Room air at 15 to 30 °C has to cross the pump compartment of a solvent instrument, from a 15 m³/h fan on the rear panel to a window into the electrics bay, without picking up solvent vapour on the way. In mm from the cabinet's middle (x), the rear panel's outer face (y) and the bench (z), the fan blows forward through a 35.5 hole at x = 123, z = 407 in the 1.2 thick panel, and its M3 nuts, 6.3 across on a 32 square, and screw ends reach y = 5. The window is 36 x 50, centred at y = 33, z = 417, in a steel wall whose face is at x = 91.2, with a trim lip 3 wide round it; a motor on the same wall begins at y = 76, the panel is fitted after this part, and 600 are made a year.

The air must turn a right angle, from the panel into the side wall. A box that is open towards both does this, and the panel and wall serve as its other two sides.

It is one blank of 1.2 mm DC01 steel, laser-cut and bent four times. Steel can be welded to the steel wall and coated with it. The front plate stands at y = 58, beyond the window's trim, which ends at y = 54. Its 15 mm weld flange turns forward; turned back it would cover part of the window. The flange ends 4 mm before the motor.

The outer wall's inside is at x = 144.8, which clears the fan's nuts by 2.6 mm. Inside its trim the window still has about 34 x 48 = 1630 mm², against 990 mm² for the fan's hole, so it doesn't choke the flow.

The rear edges stop 0.3 mm short of the panel, which is fitted afterwards; that gap and the open corners leak a little air outwards.

The part in FreeCAD (millimetres):

```python
"""Fan duct."""

from math import sqrt

import FreeCAD as App
import Part
from FreeCAD import Vector

X = Vector(1, 0, 0)
Y = Vector(0, 1, 0)
Z = Vector(0, 0, 1)
T = 1.2
BEND_R = 1.5
SET = T + BEND_R
WALL_X = 90
TOWER_X = WALL_X + T
DUCT_X = 146
DUCT_Y = 58
DUCT_Z = (382, 452)


def block(xs, ys, zs):
    spans = (xs, ys, zs)
    return Part.makeBox(*[abs(b - a) for a, b in spans], Vector(*[min(span) for span in spans]))


def flange(start, end, inward, up, height):
    """A right-angle flange whose outer corner runs from start to end."""
    start, end = Vector(*start), Vector(*end)

    def at(u, v):
        return start + inward * u + up * v

    outer = SET - SET / sqrt(2)
    inner = SET - BEND_R / sqrt(2)
    section = Part.Wire([
        Part.LineSegment(at(0, height), at(0, SET)).toShape(),
        Part.Arc(at(0, SET), at(outer, outer), at(SET, 0)).toShape(),
        Part.LineSegment(at(SET, 0), at(SET + 1, 0)).toShape(),
        Part.LineSegment(at(SET + 1, 0), at(SET + 1, T)).toShape(),
        Part.LineSegment(at(SET + 1, T), at(SET, T)).toShape(),
        Part.Arc(at(SET, T), at(inner, inner), at(T, SET)).toShape(),
        Part.LineSegment(at(T, SET), at(T, height)).toShape(),
        Part.LineSegment(at(T, height), at(0, height)).toShape(),
    ])
    return Part.Face(section).extrude(end - start)


low, high = DUCT_Z
wing = (1.5, DUCT_Y - SET - 1)
duct = [
    block((TOWER_X + SET, DUCT_X - SET), (DUCT_Y - T, DUCT_Y), (low + SET, high - SET)),
    flange((TOWER_X, DUCT_Y - T, low + 5), (TOWER_X, DUCT_Y - T, high - 5), X, Y, 15),
    flange((DUCT_X, DUCT_Y, low + 5), (DUCT_X, DUCT_Y, high - 5), X * -1, Y * -1, 10),
    block((DUCT_X - T, DUCT_X), wing, DUCT_Z),
]
for z, s in ((low, 1), (high, -1)):
    duct.append(flange((TOWER_X + 5, DUCT_Y, z), (DUCT_X - 5, DUCT_Y, z), Z * s, Y * -1, 10))
    duct.append(block((TOWER_X + 0.5, DUCT_X - T - 0.5), wing, (z, z + s * T)))

result = duct[0].multiFuse(duct[1:]).removeSplitter()
Part.show(result)
```
